Both blades of an air scissors swing 17.5° on this bolt, 60 times a minute. It is fixed at one end in an aluminium collar: the head lies in a recess 13.5 mm wide and 2.5 mm deep, whose floor is the datum, and the collar's 9 mm hole is 3.5 mm long. Then come a 1 mm washer, two 3 mm blades with 8 mm holes, and a second washer ending at 11.5 mm. A sleeve with a 7.1 mm hexagon hole fills 11.5 to 14.1 mm and must not turn. Disc springs and a cap follow, and an M6 lock nut occupies 18.5 to 25.5 mm, pulling with 90 N. A jam at a blade's tip puts 500 N across the bolt at the far blade, 9 mm from the datum. Build 2,000 a year.

The blades need a hard journal, but a hard thread would be brittle. 16MnCr5 answers both: it is case-hardened short of the thread, then head seat, neck and journal are ground in one holding so the blades swing square to the collar.

The journal is 7.97 mm. A jam bends it at the collar's face by 500 N × 5.5 mm, or about 55 MPa.

A 9.02 mm neck, 3.3 mm long, presses into the collar until the 13.2 mm head seats. The head is a low button that rises 1 mm above its recess. A 5 mm hexagon socket holds the bolt while the nut is turned.

From 11 mm, halfway through the second washer, the journal becomes a hexagon 7 mm across flats. It keys the sleeve, so the swinging blades can't work the nut loose. The M6 thread ends at 27 mm, 1.5 mm beyond the nut.

The part in OpenSCAD (millimetres):

```openscad
// Pivot bolt. The head, below z = 0, seats in the rear collar.

$fn = 96;

RUN = 0.03;
PRESS_SMALL = 0.02;
LEAD = 0.3;  // lead-in chamfers and broken edges
DRILL_POINT = 140;
CENTRE_ANGLE = 60;
THREAD_START = 0.7;  // chamfer at the end of an M6 thread
BASE_D = 15;
PLATE_T = 2.5;
BLADE_T = 3;
// the tip lies so far beyond the plane where the blades meet, at BASE_D / 2
PIVOT_M = 6;
PIVOT_TIP = 19.5;
PIVOT_CENTRE = 2.5;
// a low button head
PIVOT_HEAD_D = 13.2;
PIVOT_DOME = 1;
PIVOT_CROWN_D = 7;
// pressed into the rear collar until the head seats
PIVOT_NECK_D = 9;
PIVOT_NECK_L = 3.3;
PIVOT_NECK_LEAD = 0.2;
PIVOT_D = 8;
PIVOT_LEAD = 0.7;
KEY_AF = 7;
KEY_L = 2.9;
// for a 5 mm hexagon key
SOCKET_AF = 5;
SOCKET_DEPTH = 3;
SOCKET_DRILL = 3.5;
WASHER_T = 1;
PIVOT_L = BASE_D / 2 + PIVOT_TIP;
PIVOT_KEY_Z = BASE_D / 2 + BLADE_T + WASHER_T / 2;
PIVOT_SHOULDER = PIVOT_KEY_Z + KEY_L;
eps = 0.01;

// Length of a drill's point.
function point_length(d, angle = DRILL_POINT) = d / 2 / tan(angle / 2);

// The button head's dome runs from its rim to its flat crown.
below = (pow(PIVOT_HEAD_D, 2) / 4 - pow(PIVOT_CROWN_D, 2) / 4 - pow(PIVOT_DOME, 2)) / (2 * PIVOT_DOME);
dome_radius = norm([PIVOT_HEAD_D / 2, below]);

neck = PIVOT_NECK_D + PRESS_SMALL;
journal = PIVOT_D - RUN;
crown = -PLATE_T - PIVOT_DOME;

// Points of the dome, from the crown out to the rim.
function dome(steps = 16) =
    let (a0 = asin(PIVOT_CROWN_D / 2 / dome_radius), a1 = asin(PIVOT_HEAD_D / 2 / dome_radius))
    [for (i = [0 : steps])
        let (a = a0 + (a1 - a0) * i / steps)
        [dome_radius * sin(a), below - PLATE_T - dome_radius * cos(a)]];

module hexagon(af) {
    circle(d = af / cos(30), $fn = 6);
}

module turned() {
    rotate_extrude()
        polygon(concat(
            [[0, crown]],
            dome(),
            [
                [PIVOT_HEAD_D / 2, -LEAD],
                [PIVOT_HEAD_D / 2 - LEAD, 0],
                [neck / 2, 0],
                [neck / 2, PIVOT_NECK_L - PIVOT_NECK_LEAD],
                [neck / 2 - PIVOT_NECK_LEAD, PIVOT_NECK_L],
                [journal / 2, PIVOT_NECK_L],
                [journal / 2, PIVOT_SHOULDER - PIVOT_LEAD],
                [journal / 2 - PIVOT_LEAD, PIVOT_SHOULDER],
                [PIVOT_M / 2, PIVOT_SHOULDER],
                [PIVOT_M / 2, PIVOT_L - THREAD_START],
                [PIVOT_M / 2 - THREAD_START, PIVOT_L],
                // centre hole
                [PIVOT_CENTRE / 2, PIVOT_L],
                [0, PIVOT_L - point_length(PIVOT_CENTRE, CENTRE_ANGLE)]
            ]
        ));
}

// Hexagon socket, broached in a drilled hole
module socket() {
    // half a facet round, so that the drill's corners clear the flats
    rotate([0, 0, 180 / $fn])
        rotate_extrude()
            polygon([
                [0, crown - eps],
                [SOCKET_AF / 2, crown - eps],
                [SOCKET_AF / 2, crown + SOCKET_DRILL],
                [0, crown + SOCKET_DRILL + point_length(SOCKET_AF)]
            ]);
    translate([0, 0, crown - eps])
        linear_extrude(SOCKET_DEPTH + eps)
            hexagon(SOCKET_AF);
}

difference() {
    turned();
    translate([0, 0, PIVOT_KEY_Z])
        linear_extrude(KEY_L + eps)
            difference() {
                circle(PIVOT_D);
                hexagon(KEY_AF);
            }
    socket();
}
```
